- Wipes the rail at each end of a slide's carriage and keeps grease in. Two per slide, 2,000 a year.
- Datum: screw axis; positions are (across, up) in mm.
- Rail inside: walls 35 apart up to 5.2, floor at -8.3, a channel 14 wide down to -10.3. Raceway vees fit a 2.5 mm square on its corner at (±17.2, -4); at the root of each, a grinding relief 0.5 wide reaches 2 mm from that centre.
- Clamped between the end cap and a flat plate held 1 mm apart. The cap has a 10 mm bore on the axis, with a grease chamber behind.
- Sleeve heads of 4.8 mm pass through at (±14, 4.8), and a grease collar of 4.6 mm at (8.8, 6.3).
- The 8 mm screw turns at 90 rev/s, with an open ball track in its surface; its nut has its own wipers.
- Mineral grease, dust.

Grease and wiping point to nitrile, pressed in a mould because the lip follows walls, floor, channel and both vees.

The lip is 0.1 mm larger than the rail all round, except in the reliefs of the vees. It is only 0.25 mm thick at the tip and thickens at 45 degrees to 0.8 mm, so it bends easily and drags little. In the vees its point ends 1.91 mm from the centre, 0.09 mm short of the relief's bottom, which leaves about 0.1 mm² open on each side. I accept that: no roller runs there, and the gap round the screw is far larger, at 3.8 mm².

The screw is another matter: its ball track would chew a rubbing lip at 90 rev/s. As the nut wipes the track itself, I give the seal a collar with an 8.3 mm bore that runs 0.15 mm clear and reaches 2 mm into the cap's bore.

Round that bore a bead on an 11.2 mm circle stands 0.25 mm proud. Clamped to 1 mm, seal and bead are squeezed by a fifth there, which seals the joint round the grease chamber; the running gap at the screw stays open. The holes for sleeves and collar are 0.2 mm over size, so that the seal drops on without stretching.

The part in FreeCAD (millimetres):

```python
"""End seal. Its thin lip wipes the rail's walls, raceways, floor and channel; its collar shields the screw."""

import math

import FreeCAD as App
import Part
from FreeCAD import Vector

WALL_TOP = 5.2
WALL_GAP = 35
FLOOR = -8.3
CHANNEL_W, CHANNEL_FLOOR = 14, -10.3  # room for the nut
ROOT_R = 0.5  # inside corners of hardened and moulded pieces
ROLLER_D = 2.5
CONTACT_ANGLE = 45
RACE_Y, RACE_Z = 17.2, -4
BLOCK_W = 33.8
BLOCK_BOTTOM = -7.5
BELLY_W, BELLY = 12, -9.5
SEAL_T = 1
CAP_TOP, CAP_CORNER = 9.6, 1
CAP_SCREW_Y, CAP_SCREW_Z = 14, 4.8
SLEEVE_HEAD = 4.8
CAP_BORE = 10
PORT_Y = 8.8
PORT_Z = 6.3
PORT_COLLAR_D = 4.6
MOULD_PLAY = 0.2  # of the seal's holes
SEAL_GRIP = 0.1  # the lip is drawn so far into the rail
SEAL_LIP, SEAL_TIP, LIP_BEVEL = 0.8, 0.25, 45  # it thins from its root to its tip
BEAD_PCD, BEAD_R, BEAD_H = 11.2, 0.5, 0.25  # squeezed flat on the cap: a fifth of seal and bead
SHIELD_L, SHIELD_TIP, SHIELD_GAP = 2, 9.8, 0.15  # the seal's collar runs clear of the screw; the nut's own wipers shut the ball track
SCREW_D = 8
FORE = Vector(1, 0, 0)
AFT = Vector(-1, 0, 0)
SIDES = (-1, 1)

CAP_SCREWS = [(s * CAP_SCREW_Y, CAP_SCREW_Z) for s in SIDES]
RACES = [(s * RACE_Y, RACE_Z) for s in SIDES]


def rounded_rectangle(x, width, bottom, top, corner):
    """A wire across the rail at x, centred on y = 0."""
    y, r = width / 2, corner
    k = r * math.sqrt(0.5)
    edges = []
    start = Vector(x, -y + r, bottom)
    # each corner: the arc's centre, and its directions at start, middle and end
    for cy, cz, a in (
        (y - r, bottom + r, -90),
        (y - r, top - r, 0),
        (-y + r, top - r, 90),
        (-y + r, bottom + r, 180),
    ):
        c, s = round(math.cos(math.radians(a))), round(math.sin(math.radians(a)))
        p1 = Vector(x, cy + r * c, cz + r * s)
        p2 = Vector(x, cy + k * (c - s), cz + k * (s + c))
        p3 = Vector(x, cy - r * s, cz + r * c)
        edges.append(Part.LineSegment(start, p1).toShape())
        edges.append(Part.Arc(p1, p2, p3).toShape())
        start = p3
    return Part.Wire(edges)


def diamond(x, y, z, width):
    """A square that stands on its corner, as the crossed rollers fill it."""
    reach = width / math.sqrt(2)
    angles = [math.radians(CONTACT_ANGLE + 45 + 90 * i) for i in range(4)]
    points = [Vector(x, y + reach * math.cos(a), z + reach * math.sin(a)) for a in angles]
    return Part.makePolygon(points + points[:1])


def plate(wire, thickness):
    return Part.Face(wire).extrude(FORE * thickness)


def cap_outline(belly=False):
    """With belly, it reaches down into the rail's channel."""
    outlines = [rounded_rectangle(0, BLOCK_W, BLOCK_BOTTOM, CAP_TOP, CAP_CORNER)]
    if belly:
        outlines.append(rounded_rectangle(0, BELLY_W, BELLY, CAP_TOP, CAP_CORNER))
    return outlines


pieces = [plate(wire, SEAL_T) for wire in cap_outline(belly=True)]
inset = (SEAL_LIP - SEAL_TIP) * math.tan(math.radians(LIP_BEVEL))

for width, floor in ((WALL_GAP, FLOOR), (CHANNEL_W, CHANNEL_FLOOR)):
    w = width + 2 * SEAL_GRIP
    bottom, top = floor - SEAL_GRIP, WALL_TOP - SEAL_GRIP
    r = ROOT_R + SEAL_GRIP
    pieces.append(plate(rounded_rectangle(0, w, bottom, top, r), SEAL_TIP))
    pieces.append(Part.makeLoft([
        rounded_rectangle(SEAL_TIP, w, bottom, top, r),
        rounded_rectangle(SEAL_LIP, w - 2 * inset, bottom + inset, top - inset, r - inset),
    ], True, True))

for y, z in RACES:
    w = ROLLER_D + 2 * SEAL_GRIP
    pieces.append(plate(diamond(0, y, z, w), SEAL_TIP))
    pieces.append(Part.makeLoft([
        diamond(SEAL_TIP, y, z, w),
        diamond(SEAL_LIP, y, z, w - 2 * inset),
    ], True, True))

pieces.append(Part.makeTorus(BEAD_PCD / 2, BEAD_R, Vector(BEAD_R - BEAD_H, 0, 0), AFT))
pieces.append(Part.makeCone(CAP_BORE / 2, SHIELD_TIP / 2, SHIELD_L, Vector(0, 0, 0), AFT))

seal = pieces[0]
for piece in pieces[1:]:
    seal = seal.fuse(piece).removeSplitter()

holes = [Part.makeCylinder(SCREW_D / 2 + SHIELD_GAP, SEAL_T + SHIELD_L, Vector(-SHIELD_L, 0, 0), FORE)]
for y, z in CAP_SCREWS:
    holes.append(Part.makeCylinder((SLEEVE_HEAD + MOULD_PLAY) / 2, SEAL_T, Vector(0, y, z), FORE))
holes.append(Part.makeCylinder((PORT_COLLAR_D + MOULD_PLAY) / 2, SEAL_T, Vector(0, PORT_Y, PORT_Z), FORE))
for hole in holes:
    seal = seal.cut(hole)

result = seal.removeSplitter()
Part.show(result)
```
